Design a cap for the filler of a small acrylic water tank that protects a gas chamber from overpressure; 150 are needed a year. The filler is an M20 x 1.5 thread through the tank's 11 mm thick flat top, its axis upright and 22 mm from the chamber wall. In a fault, 52 l/min of nitrogen bubbles through the water and must escape through the closed cap: the water already holds back 765 Pa, and the chamber may not pass 1 kPa. Users unscrew it with bare fingers to top up the water.

A closed cap would defeat the relief, so this one has a 12 mm hole right through. At 52 l/min the gas moves at 0.00087 / 0.000113 = 7.7 m/s, which costs about 1.5 x 0.6 x 7.7² = 53 Pa of the 235 Pa left: one velocity head at the exit and half a head at the sharp entry. A 6 mm hole would cost sixteen times as much, about 850 Pa, and break the limit.

The shape is round throughout, so I turn it from acetal bar. Acetal slides on acrylic without grease, which suits a thread that fingers turn.

The head is 28 mm across and 14 mm high: enough to grip, with 8 mm left to the wall. Below it, a relief 3 mm long and 17.5 mm in diameter lets the threading tool run out and the head seat flat. Then come 8 mm of thread, just over five turns, ending level with the underside of the tank's top. Chamfers of 1 mm start the thread and ease the head's upper edge.

CAD program (CadQuery, mm):

```python
"""Tank cap."""

import cadquery as cq

CAP_THREAD = 20
CAP_L = 11
CAP_D = 28
CAP_H = 14
CAP_RELIEF = (17.5, 3)
CAP_VENT = 12

result = (
    cq.Workplane("XY")
    .circle(CAP_D / 2)
    .extrude(CAP_H)
    .faces("<Z")
    .workplane()
    .circle(CAP_RELIEF[0] / 2)
    .extrude(CAP_RELIEF[1])
    .faces("<Z")
    .workplane()
    .circle(CAP_THREAD / 2)
    .extrude(CAP_L - CAP_RELIEF[1])
    .faces("<Z or >Z")
    .edges()
    .chamfer(1)
    .faces(">Z")
    .workplane()
    .hole(CAP_VENT)
)
```
